A crucible lift runs on two steel posts, 525 mm high, that stand on a base plate and are loaded forward of their front faces. Each needs a stay against tipping. Take the post's front face and the base's top as datum. The base reaches 180 mm forward and has an 11 mm hole for an M10 screw from below at 148 mm, 35 mm outboard of the centreline of the guide rail on the post. The moving carriage sweeps everything up to 22 mm outboard of that centreline; the post's outer edge is at 45 mm. A jam puts 0.85 kN·m on each post, or 5 kN at the stay's foot. Forty a year.

Only a strip 23 mm wide is free between the carriage and the post's edge, so the stay is a flat plate on edge. At 20 mm thick and flush with the post's outer side, it leaves the carriage 3 mm.

It is plasma cut from S235 as a slanting strip. Its upper end meets the post over 120 mm, from 400 to 520 mm high, which gives a long weld near the top where the post would lean most. The foot is 40 mm wide, from 132 to 172 mm forward.

An M10 thread, 24 mm deep, enters the foot from below at 148 mm. Because the strip leans back, that puts the hole in the middle of the metal at half its depth. Around it about 720 mm² remain, so 5 kN give 7 MPa. The foot is cut 2 mm too long and milled level with the post's underside after welding; left as cut, it would pull the post out of plumb when its screw is tightened. The hole is tapped after that, which keeps it square to the base.

CAD program (OpenSCAD, mm):

```openscad
// Stand brace. z = 0 is the base's top, as in the brief, but x = 0 lies 100 forward of the post's front face: the hole at 148 is at x = 48 here.
// y = 0 is the middle of the plate's thickness.

$fn = 96;

BOX = 100;
FRAME_Z = 60;
BED_Z = FRAME_Z + BOX;
DRIVE_Z = BED_Z + 20;
STAND_X = [-145, -100];
STAND_TOP = 705;
PITCH = 1.5;  // M10
eps = 0.01;

// Blind threads from z = 0 up to end; the core is drilled three pitches deeper.
module tap(m, end) {
    translate([0, 0, -eps]) {
        cylinder(d = m, h = end + eps);
        cylinder(d = m - PITCH, h = end + 3 * PITCH + eps);
    }
}

POST_H = STAND_TOP - DRIVE_Z;
BRACE_BOLT_X = 48;

difference() {
    rotate([90, 0, 0])
        linear_extrude(height = 20, center = true)
            polygon([
                [STAND_X[1], POST_H - 5],
                [STAND_X[1], POST_H - 125],
                [32, 0],
                [72, 0]
            ]);
    translate([BRACE_BOLT_X, 0, 0])
        tap(10, 24);
}
```
